- Carries the ground's force to the leaf spring in a child's prosthetic foot. The light foam around it can't bear load.
- Datum: mounting screw's axis; heights from the sole under the ball.
- Spring above, steel, 36 mm wide, tip 104 mm ahead. Its underside is 8.5 mm high at 92 mm ahead, 14.4 at 60 and 25 at 29.
- Sole below: at 0 under the ball, 0.6 mm lower under the toes, 2.6 mm up at 50 ahead and 5.2 mm up at 32.
- Big toe's tip: 134 mm ahead, 18 mm inward, 19 mm wide. Second toe's: 129 ahead, 4 inward, 13 wide.
- Force centred 92 mm ahead: 710 N a step, 970 N for two million cycles, 1,610 N once.
- A stair's edge may bear anywhere under the arch, from the ball to 30 mm ahead.
- The toes must still bend easily past the spring's tip.
- Sweat; bonds to steel and foam. 2,000 a year.

Three places need three thicknesses, and one rubber moulding joins them.

Under the ball a solid block fills the height from sole to spring. It meets the steel over about 430 mm², so a 710 N step gives 1.7 MPa and the overload 3.7 MPa, which nitrile of 70 Shore A bears. It widens toward the sole, which spreads the force and lets it leave the mould.

Under the toes the block would be too stiff, so it runs on as a belt little over 1 mm thick. Two fingers of it reach under the first two toes and end 6 mm behind their tips.

Under the arch a rib, 5.5 mm wide at its foot, reaches from sole to spring and runs back to 29 mm ahead of the screw. A stair's edge then meets rubber backed by steel. It is kept narrow for weight and has 1 degree of draft.

The underside follows the sole and the top follows the spring, for an even glue line. The mould parts on top of the belt.

The part in FreeCAD (millimetres):

```python
"""Toe pad."""

import math
import FreeCAD as App
import Part
from FreeCAD import Vector

HEEL_HEIGHT = 6
BUILD_HEIGHT = 40
BOSS_TOP = HEEL_HEIGHT + BUILD_HEIGHT
BOSS_T = 3.5
KEEL_T = 11
SPRING_T = 2.4
KEEL_TOP = BOSS_TOP - BOSS_T
SPRING_TOP = KEEL_TOP - KEEL_T
SEAT_TOP = SPRING_TOP - SPRING_T
RIM_TOP = BOSS_TOP + 20
SEAT_D = 16
SPRING_TIP, SPRING_REAR, SPRING_BEND = -104, 27, -8
SPRING_W, SPRING_TIP_R = 36, 14
SPRING_R, SPRING_TOE_R, SPRING_SLOPE = 70, 122, 19  # radii of its upper face; the tip ends 22 under the clamp
NECK_R, NECK_RISE, NECK_SLOPE = 20, 8.7, 7
ROOT_R, ROOT_SLOPE = 60, 24
BELLY_R, BELLY_SLOPE, UNDER_TOE_R, TIP_SLOPE = 95, 17.7, 129, -2
SPRING_TAPER_X, SPRING_TAPER_R, SPRING_TAIL_W, SPRING_TAIL_R, SPRING_TAIL_T = -1, 20, 18, 6, 1
BALL_X = -92  # the middle of the ground's pressure before toe-off
BLOCK = [(-2, -107, -84, 31), (11, -100.5, -85, 28)]  # z, front, rear, width
BLOCK_FRONT_R, BLOCK_REAR_R = 11, 4
BELT = [(-113, -8), (-113, 22), (-103, 22), (-94, 12), (-94, -8)]
BELT_TOP, BELT_R = 0.8, 3  # about 1.3 over the sole
BELT_SHORT, BELT_FINGER, BELT_SHARE = 6, 24, 0.7  # how far a finger of it ends behind its toe's tip, its length, and its share of the toe's half width
RIB_W, RIB_REAR, RIB_DRAFT = 5.5, -29, 1
INSTEP = [
    (-114, -6, 24, 15, 6, 12, 2.6),
    (-106, -16, 28, 14, 6.5, 18, 2.6),
    (-98, -25, 30, 14, 7, 22.2, 2.6),
    (-88, -30.5, 31.5, 14, 7, 26, 2.5),
    (-76, -31.5, 31.5, 13, 8, 30.5, 2.4),
    (-64, -30.2, 30, 12, 10, 37, 2.2),
    (-50, -27.6, 27.2, 11, 14, 46.3, 2.1),
    (-36, -25, 24, 8, 18, 55, 2.1),
    (-20, -23, 21.6, 4, 20, 57, 2.1),
    (0, -19, 18, 0, 20, 48, 2.2),
    (16, -12, 12, 0, 20, 36, 2.2),
]
ANKLE = [
    (0, -24, 33, 21.5),
    (7, -26, 34.8, 22.8),
    (15, -28, 35.8, 23.4),
    (24, -30, 35.6, 23.4),
    (34, -32, 33.2, 22.4),
    (44, -34.5, 29.6, 21.2),
    (50, -36, 28.9, 21.2),
    (58, -35.3, 29.2, 21.8),
    (67, -32.4, 29.5, 22.6),
]
ANKLE_X, ANKLE_FULLNESS = 2, 2.35
SOLE = [(-136, -0.6), (-120, -0.6), (-104, -0.3), (-92, 0), (-80, 0.1), (-68, 0.6), (-50, 2.6), (-32, 5.2), (-16, 6.2), (-4, 6), (8, 6), (20, 6), (36, 6)]
ARCH_X, ARCH_LENGTH, ARCH_HEIGHT, ARCH_Y = -38, 72, 5, 24  # the inner arch
TOES = [
    (-134.2, 18.4, 19, 9.6, 13, 19.2),
    (-129, 4, 4.8, 6.5, 12.4, 19.6),
    (-121.8, -6.8, -6.4, 6.3, 11, 17),
    (-111.2, -17.4, -15, 6.8, 10.5, 15),
    (-99.5, -24.8, -23.5, 6.4, 10.3, 13),
]
TOE_LENGTH, TOE_FULLNESS, TOE_RAKE = 32, 2.6, 0.15
TOE_RISE = [(-0.1, -0.55), (0.25, 0), (0.5, 0.48), (0.75, 0.84), (1, 1), (1.5, 0.9)]
ANKLE_BLEND, TOE_BLEND, CREASE_BLEND, SOLE_BLEND = 9, 2.5, 2, 4.5
RIBS = [
    (0, -180, 0, 16, 16),
    (8, -120, 0, 12, 16),
    (15, -70, -5, 14, 16),
    (22, -42, -20, 24, 14),
    (29, -28, -30, 48, 10),
    (36, -20, -30, 75, 7),
    (45, -15.3, -26, 89, 6),
    (68, -7.5, -22, 104, 6),
    (92, 0.6, -20, 116, 6),
    (114, 6.3, -14, 122, 6),
    (126, 10.5, 12, 121, 6),
    (134, 16, 30, 92, 8),
    (140, 23, 30, 60, 12),
    (147, 36, 20, 28, 19),
    (154, 65, 5, 14, 19),
    (161, 115, 0, 12, 16),
    (169, 180, 0, 16, 16),
]
RINGS = [(0, 0.05, 0, -90, -90), (5, 0.45, 0, -90, -90), (10, 0.82, 0, -90, -75), (14, 0.97, 0, -68, -52), (18, 1, 0, -28, -34), (22, 1, 0, 10, -16), (26, 0.985, 0.01, 48, -2), (31, 0.9, 0.06, 72, 3), (37, 0.7, 0.2, 68, 4), (43, 0.43, 0.41, 46, 3), (49, 0.18, 0.68, 21, 2), (55, 0, 1, 0, 0)]
KNEE_RING, SEAM_RIBS = 14, (0, 22, 40, 88, 130, 147, 169)


def along(rows, s):
    """The row at s, on a smooth curve through the rows."""
    s = min(max(s, rows[0][0]), rows[-1][0])
    k = min(sum(row[0] <= s for row in rows) - 1, len(rows) - 2)
    p, a, b, q = rows[max(k - 1, 0)], rows[k], rows[k + 1], rows[min(k + 2, len(rows) - 1)]
    step = b[0] - a[0]
    t = (s - a[0]) / step
    w, wa, wb = t * t * (3 - 2 * t), t * (1 - t) ** 2 * step / (b[0] - p[0]), t * t * (t - 1) * step / (q[0] - a[0])
    return [a[i] + (b[i] - a[i]) * w + (b[i] - p[i]) * wa + (q[i] - a[i]) * wb for i in range(1, len(a))]


def blend(a, b, width):
    """Two bodies as one, with a fillet between them; each is given as the distance outside it."""
    return min(a, b) - (max(width - abs(a - b), 0) / width) ** 3 * width / 6


def oval(fullness, *axes):
    """Distance outside an oval; each axis is (offset from the middle, half size). Fullness 2 is an ellipse."""
    size = sum(abs(offset / half) ** fullness for offset, half in axes) ** (1 / fullness) or 1e-9
    return (size - 1) / (math.hypot(*(abs(offset / half / size) ** (fullness - 1) / half for offset, half in axes)) or 1)


def instep(x, y, z):
    outer, inner, crest, mid, top, fullness = along(INSTEP, x)
    past_end = max(INSTEP[0][0] - x, x - INSTEP[-1][0], 0)
    return oval(fullness, (y - crest, inner - crest if y > crest else crest - outer), (z - mid, top - mid if z > mid else 2 * mid + 2), (past_end, 4))


def ankle(x, y, z):
    front, back, half = along(ANKLE, z)
    return oval(ANKLE_FULLNESS, (x - ANKLE_X, back - ANKLE_X if x > ANKLE_X else ANKLE_X - front), (y, half))


def toe(x, y, z, tip, y_tip, y_root, half, nail_top, root_top):
    t = min((x - tip) / TOE_LENGTH, 1.5)
    top = nail_top + (root_top - nail_top) * along(TOE_RISE, t)[0]
    mid, nose = 0.3 * top + 3.8, 1.15 * half
    return oval(TOE_FULLNESS, (y - y_tip - (y_root - y_tip) * t, half), (z - mid, top - mid if z > mid else mid + 3.5), (min(x - tip - nose + TOE_RAKE * (z - mid - 1.5), 0), nose), (max(x - tip - 0.8 * TOE_LENGTH, 0), 0.7 * TOE_LENGTH))


def outside_skin(x, y, z):
    toes = toe(x, y, z, *TOES[0])
    for row in TOES[1:]:
        toes = blend(toes, toe(x, y, z, *row), CREASE_BLEND)
    upper = blend(blend(instep(x, y, z), ankle(x, y, z), ANKLE_BLEND), toes, TOE_BLEND)
    arch = ARCH_HEIGHT * max(1 - (2 * (x - ARCH_X) / ARCH_LENGTH) ** 2, 0) ** 2 * max(y / ARCH_Y, 0) ** 2
    return -blend(-upper, z - along(SOLE, x)[0] - arch, SOLE_BLEND)


def on_skin(start, way):
    """Where a line from a point inside the foot comes out."""
    at = lambda t: [s + t * w for s, w in zip(start, way)]
    near = far = 0
    gap = before = outside_skin(*start)
    while gap < 0:
        near, before, far = far, gap, far + max(-gap, 0.4)
        gap = outside_skin(*at(far))
    while abs(gap) > 0.001:
        near, before, far = far, gap, far - gap * (far - near) / (gap - before)
        gap = outside_skin(*at(far))
    return Vector(*at(far))


def skin_point(rib, ring):
    angle, splay, reach, knee = along(RIBS, rib)
    share, rise, toe_slope, heel_slope = along(RINGS, ring)
    heelward = max(1 - reach / 60, 0) ** 2
    rise += heelward * (max((ring - KNEE_RING) / (RINGS[-1][0] - KNEE_RING), 0) ** 1.5 - rise)
    slope = math.radians(toe_slope + heelward * (heel_slope - toe_slope))
    z = knee + (RIM_TOP - knee) * rise + (2 * HEEL_HEIGHT - knee) * (1 - share) * (ring < KNEE_RING + 4)
    out, way = math.radians(angle), math.radians(angle + splay * share * math.cos(slope))
    return on_skin((-reach * share * math.cos(out), reach * share * math.sin(out), z), (-math.cos(way) * math.cos(slope), math.sin(way) * math.cos(slope), math.sin(slope)))


def skin_rings():
    return [[skin_point(rib, ring) for rib in range(RIBS[-1][0])] for ring in range(RINGS[-1][0] + 1)]


def smooth_edge(points, first_way, last_way):
    """A cubic spline through evenly timed points; the ways are its speeds per step at both ends."""
    count = len(points) - 1
    ways, shares = [first_way], [0]
    for k in range(1, count):
        shares.append(1 / (4 - shares[-1]))
        ways.append(((points[k + 1] - points[k - 1]) * 3 - ways[-1]) * shares[-1])
    ways.append(last_way)
    for k in range(count - 1, 0, -1):
        ways[k] = ways[k] - ways[k + 1] * shares[k]
    poles = [points[0], points[0] + ways[0] * (1 / 3)]
    for k in range(1, count):
        bend = (points[k + 1] - points[k]) * 3 - ways[k] * 2 - ways[k + 1]
        poles.append(points[k] - bend * (1 / 3))
    poles += [points[-1] - ways[-1] * (1 / 3), points[-1]]
    curve = Part.BSplineCurve()
    curve.buildFromPolesMultsKnots(poles, [4] + [1] * (count - 1) + [4], [k / count for k in range(count + 1)], False, 3)
    return curve.toShape()


def ring_wire(points):
    """A smooth closed curve through the points, with an edge from each seam to the next."""
    at = lambda k: points[k % len(points)]
    edges = []
    for first, last in zip(SEAM_RIBS, SEAM_RIBS[1:]):
        ways = [(at(k + 1) - at(k - 1)) * 0.5 for k in (first, last)]
        edges.append(smooth_edge([at(k) for k in range(first, last + 1)], *ways))
    return Part.Wire(edges)


def skin():
    """The whole foot as one solid, flat on top."""
    rings = skin_rings()
    rings[0] = [Vector(p.x, p.y, HEEL_HEIGHT) for p in rings[0]]
    return Part.makeLoft([ring_wire(ring) for ring in rings], True, False, False, 8)


def run_of(radius, start, end=0):
    """How far an arc runs along the foot while its slope goes from start to end."""
    return radius * (math.sin(math.radians(start)) - math.sin(math.radians(end)))


SPRING_STRAIGHT = (SPRING_BEND - SPRING_TIP - run_of(SPRING_R + SPRING_TOE_R, SPRING_SLOPE)) / math.cos(math.radians(SPRING_SLOPE))
UNDER_ARCS = run_of(NECK_R, NECK_SLOPE, -NECK_RISE) + run_of(ROOT_R, ROOT_SLOPE, NECK_SLOPE) + run_of(BELLY_R, ROOT_SLOPE, BELLY_SLOPE) + run_of(UNDER_TOE_R, BELLY_SLOPE, TIP_SLOPE)
UNDER_STRAIGHT = (SPRING_BEND - SPRING_TIP - UNDER_ARCS) / math.cos(math.radians(BELLY_SLOPE))


def side_arc(start, heading, radius, turn):
    """An arc seen from the side, and its end; a positive turn is to the left."""
    def at(angle):
        a, b = math.radians(heading), math.radians(heading + angle)
        return start + Vector(math.sin(b) - math.sin(a), 0, math.cos(a) - math.cos(b)) * math.copysign(radius, turn)

    return Part.Arc(start, at(turn / 2), at(turn)).toShape(), at(turn)


def side_line(start, heading, length):
    """A straight seen from the side, and its end."""
    end = start + Vector(math.cos(math.radians(heading)), 0, math.sin(math.radians(heading))) * length
    return Part.makeLine(start, end), end


def spring_top():
    """The spring's upper face from the side: the clamped flat, an arc down, a straight, and an arc that levels the tip."""
    start, bend = Vector(SPRING_REAR, 0, SPRING_TOP), Vector(SPRING_BEND, 0, SPRING_TOP)
    flat = Part.makeLine(start, bend)
    root, end = side_arc(bend, 180, SPRING_R, SPRING_SLOPE)
    straight, end = side_line(end, 180 + SPRING_SLOPE, SPRING_STRAIGHT)
    tip, end = side_arc(end, 180 + SPRING_SLOPE, SPRING_TOE_R, -SPRING_SLOPE)
    return [flat, root, straight, tip], start, end


def spring_underside():
    """Its lower face: the tail's taper, the flat, the neck, an arc that thickens the leaf again, the belly, and a run that thins it to the tip."""
    start = Vector(SPRING_REAR, 0, SPRING_TOP - SPRING_TAIL_T)
    seat, bend = Vector(SEAT_D / 2, 0, SEAT_TOP), Vector(SPRING_BEND, 0, SEAT_TOP)
    tail = Part.makeLine(start, seat)
    flat = Part.makeLine(seat, bend)
    neck, end = side_arc(bend, 180 - NECK_RISE, NECK_R, NECK_RISE + NECK_SLOPE)
    root, end = side_arc(end, 180 + NECK_SLOPE, ROOT_R, ROOT_SLOPE - NECK_SLOPE)
    belly, end = side_arc(end, 180 + ROOT_SLOPE, BELLY_R, BELLY_SLOPE - ROOT_SLOPE)
    straight, end = side_line(end, 180 + BELLY_SLOPE, UNDER_STRAIGHT)
    tip, end = side_arc(end, 180 + BELLY_SLOPE, UNDER_TOE_R, TIP_SLOPE - BELLY_SLOPE)
    return [tail, flat, neck, root, belly, straight, tip], start, end


def below(line, lift=0):
    """All that lies under a line, seen from the side, raised by lift and run on level past both ends."""
    edges, start, end = line
    run_on = Vector(math.copysign(RIM_TOP, end.x - start.x), 0, 0)
    front, rear = end + run_on, start - run_on
    rest = Part.makePolygon([end, front, Vector(front.x, 0, -RIM_TOP), Vector(rear.x, 0, -RIM_TOP), rear, start])
    face = Part.Face(Part.Wire(edges + rest.Edges))
    face.translate(Vector(0, -RIM_TOP, lift))
    return face.extrude(Vector(0, 2 * RIM_TOP, 0))


def rounded(corners, z=0):
    """A closed outline with rounded corners; each corner is (x, y, radius)."""
    points = [Vector(x, y, z) for x, y, _ in corners]
    arcs = []
    for k, (_, _, radius) in enumerate(corners):
        corner = points[k]
        back = (points[k - 1] - corner).normalize()
        ahead = (points[(k + 1) % len(points)] - corner).normalize()
        half = back.getAngle(ahead) / 2
        run = radius / math.tan(half)
        middle = corner + (back + ahead).normalize() * (radius / math.sin(half) - radius)
        arcs.append((corner + back * run, middle, corner + ahead * run))
    edges = []
    for k, arc in enumerate(arcs):
        edges.append(Part.Arc(*arc).toShape())
        edges.append(Part.makeLine(arc[2], arcs[(k + 1) % len(arcs)][0]))
    return Part.Wire(edges)


def slot(front, rear, y, radius, z):
    """A slot's outline along x; front and rear are the centres of its round ends."""
    a, b = Vector(front, y - radius, z), Vector(rear, y - radius, z)
    c, d = Vector(rear, y + radius, z), Vector(front, y + radius, z)
    return Part.Wire([
        Part.makeLine(a, b),
        Part.Arc(b, Vector(rear + radius, y, z), c).toShape(),
        Part.makeLine(c, d),
        Part.Arc(d, Vector(front - radius, y, z), a).toShape(),
    ])


def spring_plan(tip=SPRING_TIP, width=SPRING_W):
    half, tail = width / 2, SPRING_TAIL_W / 2
    return Part.Face(rounded([
        (tip, half, SPRING_TIP_R),
        (tip, -half, SPRING_TIP_R),
        (SPRING_TAPER_X, -half, SPRING_TAPER_R),
        (SPRING_REAR, -tail, SPRING_TAIL_R),
        (SPRING_REAR, tail, SPRING_TAIL_R),
        (SPRING_TAPER_X, half, SPRING_TAPER_R),
    ]))


def spring_blank():
    top, top_start, top_end = spring_top()
    underside, under_start, under_end = spring_underside()
    outline = top + [Part.makeLine(top_end, under_end)] + underside[::-1] + [Part.makeLine(under_start, top_start)]
    side = Part.Face(Part.Wire(outline))
    side.translate(Vector(0, -SPRING_W, 0))
    leaf = side.extrude(Vector(0, 2 * SPRING_W, 0))
    return leaf.common(spring_plan().extrude(Vector(0, 0, RIM_TOP)))


def toe_pad_blank():
    """The toe pad, left long below the sole and with its block and rib running up into the spring."""
    bottom, under_spring = BLOCK[0][0], below(spring_underside(), SPRING_TAIL_T / 2)

    outlines = [rounded([(x, y, BELT_R) for x, y in BELT[::-1]], BELT_TOP)]
    for tip, y, _, half, *_ in TOES[:2]:
        radius = BELT_SHARE * half / 2
        front = tip + BELT_SHORT
        outlines.append(slot(front + radius, front + BELT_FINGER - radius, y, radius, BELT_TOP))
    belt, *fingers = [Part.Face(outline).extrude(Vector(0, 0, bottom - BELT_TOP)) for outline in outlines]
    belt = belt.multiFuse(fingers).removeSplitter()

    sections = []
    for z, front, rear, width in BLOCK:
        sections.append(rounded([
            (front, -width / 2, BLOCK_FRONT_R),
            (rear, -width / 2, BLOCK_REAR_R),
            (rear, width / 2, BLOCK_REAR_R),
            (front, width / 2, BLOCK_FRONT_R),
        ], z))
    block = Part.makeLoft(sections, True, True)

    rib_top_r = RIB_W / 2 - SPRING_TOP * math.tan(math.radians(RIB_DRAFT))
    rib = Part.makeLoft([
        slot(BALL_X, RIB_REAR - RIB_W / 2, 0, RIB_W / 2, bottom),
        slot(BALL_X, RIB_REAR - RIB_W / 2, 0, rib_top_r, bottom + SPRING_TOP),
    ], True, True)

    core = block.fuse(rib).removeSplitter().common(under_spring)
    return belt.fuse(core).removeSplitter()


blank, spring, foot = toe_pad_blank(), spring_blank(), skin()
result = blank.cut(spring).common(foot)
Part.show(result)
```
